Twelve of these pins join the arms, links and rods of a vehicle's lift, which makes 3,600 a year. Each stands out from one side of a plate. Datum: the plate's face on the link's side.

1. The plate is 15 mm thick with a 25 mm bore. The pin must not turn or work loose in it.
2. The link is 15 mm wide and runs from 2 to 17 mm. Its PTFE-lined bush has a 25 mm bore and, between link and plate, a 35 mm flange, 1.5 thick. It swings up to 51 degrees.
3. Load: 6 kN across the pin at the link's middle.
4. The link must be removable and must not come off by itself.
5. A frame wall stands 7 mm behind the plate's far face. Two inductive sensors there have their faces 5 mm behind the plate. They must see the end of one pin, and switch within 4 mm.
6. No grease, dusty air.

A dry bush lasts only on a hard, smooth journal, so the pin is turned from 16MnCr5, case-hardened and ground.

The journal is 24.96 mm, for 0.04 of play. Strength is no problem: 6 kN at 9.5 mm from the plate bends it to 37 MPa, and the bush sees 16 MPa.

The part in the plate is 25.05 mm, a press fit in the 25 mm bore. It goes in from the far side until a 30 mm head, 3 thick, stops it. The head leaves 4 mm to the wall and brings a flat steel target to 2 mm from the sensor.

On the other side a 1.3 mm groove starts at 17.5 and takes a standard retaining ring for a 25 mm shaft. The link keeps 0.5 mm of end play on each side, 1 mm in all, and the pin is captive between head and ring.

The part in build123d (millimetres):

```python
"""Link pin. Pressed through its plate from outside, and captive between its head and the circlip."""

from build123d import *

UP, DOWN = (Align.CENTER, Align.CENTER, Align.MIN), (Align.CENTER, Align.CENTER, Align.MAX)
PIN_D = 25
PIN_PLAY = 0.04
BUSH_FLANGE = (35, 1.5)
END_PLAY = 0.5
JOURNAL_D, BUSH_GAP = PIN_D - PIN_PLAY, BUSH_FLANGE[1] + END_PLAY
GROOVE_D = 23.9
GROOVE_W = 1.3
PIN_END = 3
PIN_SEAT_D = PIN_D + 0.05
PIN_HEAD = (30, 3)
LINK_T = 15
LINK_GRIP = BUSH_GAP + LINK_T + END_PLAY


def mouths(part, z, *diameters):
    """The full circles of those diameters at that height."""
    return [e for e in part.edges().filter_by(GeomType.CIRCLE) if e.is_closed and abs(e.arc_center.Z - z) < 0.001 and any(abs(2 * e.radius - d) < 0.001 for d in diameters)]


length = LINK_GRIP + GROOVE_W + PIN_END
with BuildPart() as part:
    Cylinder(JOURNAL_D / 2, length, align=UP)
    Cylinder(PIN_SEAT_D / 2, LINK_T, align=DOWN)
    with Locations((0, 0, -LINK_T)):
        Cylinder(PIN_HEAD[0] / 2, PIN_HEAD[1], align=DOWN)
    chamfer(mouths(part.part, length, JOURNAL_D), 1)
    with Locations((0, 0, LINK_GRIP)):
        Cylinder(PIN_D, GROOVE_W, align=UP, mode=Mode.SUBTRACT)
        Cylinder(GROOVE_D / 2, GROOVE_W, align=UP)

result = part.part
```
